Outer shoe of a toy robot that shuffles over hard floors on hidden wheels. Two per robot, 120,000 a year.

Datum: the floor under the leg's middle; x across, y back, z up.

- Steel sole: upper face at z 4.2; 2.2 × 6.5 screws come up through its 0.6 sheet at (0, −37.2) and (−4.5, 23.8). It covers y −40 to 43 and x ±12, pins included, and rises to z 18.6 near the ankle.
- Wheels: 15 across, at y −27 and 34.5, tops at z 15. They must stay hidden from the side.
- Shin: enters from above. At z 21.5 it spans y −24 to 19.5 and x ±10.6. It rocks 5.6° each way about y 3, z 15; no gap round it may reach 5 mm.

A child may push the toe back with 20 N. The other foot's middle is 57 away; leave 12 mm between them.

The shoe is a box open at the bottom, dropped over the sole and held by two screws, so I mould it in HIPS with 1.5 mm walls. The sides lean 5°, and toe and heel are rounded by 17 and 14.5 mm. At 92 × 37.5 it covers the sole. Its rim stays 1.8 mm off the floor, which hides the wheels without dragging.

The shin's opening is the hard part. It must clear the leaning shin, yet stay under 5 mm. A cuff rises 4 mm above the roof to z 24.5, and inside it flares 10° toward toe and heel, the way the shin leans. At the sides, where nothing moves, it stays nearly straight. The flare opens upward, so the upper half of the tool forms it without a slide. It also thins the cuff at toe and heel, from 1.6 mm at the roof to 0.7 mm at the lip, which HIPS still fills over a rise of only 4 mm.

Two posts, 4.7 across, hang from the roof to the sole and take the screws and the push on the toe.

The model, in FreeCAD:

```python
"""Foot shell."""

from math import radians, tan

import FreeCAD as App
import Part
from FreeCAD import Vector

UP = Vector(0, 0, 1)
DOWN = Vector(0, 0, -1)
DRAFT, PIN_DRAFT = 1.0, 0.6
LIMB_WALL = 1.5
FOOT_Y, FOOT_W, FOOT_RIM, FOOT_TOP, CUFF_Y, CUFF_W, CUFF_TOP = (-47, 45), 37.5, 1.8, 20.5, (-27.3, 22.8), 27.4, 24.5
CUFF_WALL, CUFF_CORE_Z, CUFF_FLARE = 1.4, FOOT_TOP - 3, 10  # inside, the cuff flares toward toe and heel
SOLE_Z = FOOT_RIM + 1.8
SOLE_SHEET = 0.6
SOLE_SCREWS = [(0, -37.2), (-4.5, 23.8)]


def slope(angle):
    return tan(radians(angle))


def peg(at, way, d, length, draft=PIN_DRAFT):
    """A boss or core pin of diameter d at its root."""
    return Part.makeCone(d / 2, d / 2 - length * slope(draft), length, Vector(*at), way)


def ruled(*outlines):
    wires = [Part.makePolygon([Vector(*p) for p in points + points[:1]]) for points in outlines]
    return Part.makeLoft(wires, True, True)


def pad(axis, start, end, u, v, draft=DRAFT):
    """A rib or pocket along axis 0, 1 or 2, which spans u and v on the other two at start and narrows toward end."""
    (u0, u1), (v0, v1), outlines = sorted(u), sorted(v), []
    for at, d in ((start, 0), (end, abs(end - start) * slope(draft))):
        corners = [[u0 + d, v0 + d], [u1 - d, v0 + d], [u1 - d, v1 - d], [u0 + d, v1 - d]]
        outlines.append([(*c[:axis], at, *c[axis:]) for c in corners])
    return ruled(*outlines)


def about(middle, width):
    return middle - width / 2, middle + width / 2


def frustum(rows):
    """A ruled solid through rows of z, front, back and half width."""
    return ruled(*[[(-w, y0, z), (w, y0, z), (w, y1, z), (-w, y1, z)] for z, y0, y1, w in rows])


def foot_body(wall=0.0):
    top = FOOT_TOP - wall
    body = pad(2, FOOT_RIM - bool(wall), top, about(0, FOOT_W - 2 * wall), (FOOT_Y[0] + wall, FOOT_Y[1] - wall), 5)
    for end, radius in ((min, 17), (max, 14.5)):
        around = [e for e in body.Edges if abs(e.CenterOfMass.z - top) < 0.01]
        across = end(around, key=lambda e: e.CenterOfMass.y)
        body = body.makeFillet(radius - wall, [across])
    sides = [e for e in body.Edges if abs(e.CenterOfMass.x) > 5 and e.CenterOfMass.z > FOOT_RIM + 0.1]
    return body.makeFillet(3.6 - wall, sides)


def cuff_opening():
    return pad(2, CUFF_CORE_Z, FOOT_TOP, about(0, CUFF_W - 2 * CUFF_WALL), (CUFF_Y[0] + CUFF_WALL, CUFF_Y[1] - CUFF_WALL))


def cuff_mouth():
    """The opening's upper part gives the shin room to lean at both ends of the stride"""
    inset = CUFF_WALL + (FOOT_TOP - CUFF_CORE_Z) * slope(DRAFT)
    front, back, half = CUFF_Y[0] + inset, CUFF_Y[1] - inset, CUFF_W / 2 - inset
    return frustum([(FOOT_TOP + h, front - h * slope(CUFF_FLARE), back + h * slope(CUFF_FLARE), half + h * slope(DRAFT)) for h in (0, CUFF_TOP + 1 - FOOT_TOP)])


seat = SOLE_Z + SOLE_SHEET
cuff = pad(2, FOOT_TOP - 1, CUFF_TOP, about(0, CUFF_W + 0.4), (CUFF_Y[0] - 0.2, CUFF_Y[1] + 0.2), 3)
cuff = cuff.makeFillet(1.2, [e for e in cuff.Edges if FOOT_TOP < e.CenterOfMass.z < CUFF_TOP - 0.1])
foot = foot_body().fuse(cuff)
foot = foot.cut(foot_body(LIMB_WALL))
foot = foot.cut([cuff_opening(), cuff_mouth()])
for x, y in SOLE_SCREWS:
    foot = foot.fuse(peg((x, y, FOOT_TOP), DOWN, 4.7, FOOT_TOP - seat).common(foot_body(0.8)))
    foot = foot.cut(peg((x, y, seat), UP, 1.8, 6.8))

result = foot
Part.show(result)
```
